In each track beam of a small tracked robot, an M16 bolt pushes the front idler forward to tension the track, and this part takes the bolt's thrust into the beam. The beam's two steel side plates stand 104 mm apart, inside faces; the bolt runs midway between them, along the beam, and is turned to move the idler. From the bolt's axis the plates reach 54 mm up and 101 mm down, and a roller ends 20 mm in front of the part's place. The thrust reaches 7 kN when a stone drives the idler back to its stop. Mud and water get in. Ten are needed a year.

The part must span 104 mm, hold an M16 thread and pass 7 kN into two steel plates. A plain block of S235 does this: it welds straight to them.

It is laser-cut from 20 mm plate, 104 x 90, then drilled and tapped M16 right through. The thickness gives the bolt 20 mm of thread, more than its diameter, so no separate nut has to be held inside the beam.

Taken as a bar resting on its two welds, it sees 7,000 x 104 / 4 = 182,000 N mm. Across the hole the section is (90 - 16) x 20² / 6 = 4,930 mm³, so the stress is 37 MPa. The height of 90 stays inside the side plates' edges and gives each end a long weld. The thread is masked when the finished beam is powder-coated.

CAD program (build123d, mm):

```python
"""Bulkhead."""

from typing import NamedTuple
from build123d import *

BEAM_GAP = 104
BULKHEAD_T = 20
PITCH = {2: 0.4, 3: 0.5, 4: 0.7, 5: 0.8, 6: 1, 8: 1.25, 10: 1.5, 12: 1.75, 16: 2}
UP = (Align.CENTER, Align.CENTER, Align.MIN)
DOWN = (Align.CENTER, Align.CENTER, Align.MAX)


class Holes(NamedTuple):
    """A pattern of holes. Each place lies in the mouth, with z pointing out of the piece."""
    places: list
    d: float
    depth: float
    kind: str = "plain"  # plain, tapped or reamed: through; blind: tapped; seat: blind and reamed
    sink: float = 0
    pitch: float = 0


def drill(*patterns):
    for holes in patterns:
        with Locations(*holes.places):
            Cylinder(holes.d / 2, holes.depth, align=DOWN, mode=Mode.SUBTRACT)
            if holes.kind == "blind":
                pitch = holes.pitch or PITCH[holes.d]
                Cylinder((holes.d - pitch) / 2, holes.depth + 2 * pitch, align=DOWN, mode=Mode.SUBTRACT)
            if holes.sink:
                Cone(holes.d / 2, holes.sink / 2, (holes.sink - holes.d) / 2, align=DOWN, mode=Mode.SUBTRACT)


BULKHEAD_THREAD = Holes([Pos(0, 0, BULKHEAD_T)], 16, BULKHEAD_T, "tapped")

with BuildPart() as plate:
    Box(BEAM_GAP, 90, BULKHEAD_T, align=UP)
    drill(BULKHEAD_THREAD)

result = plate.part
```
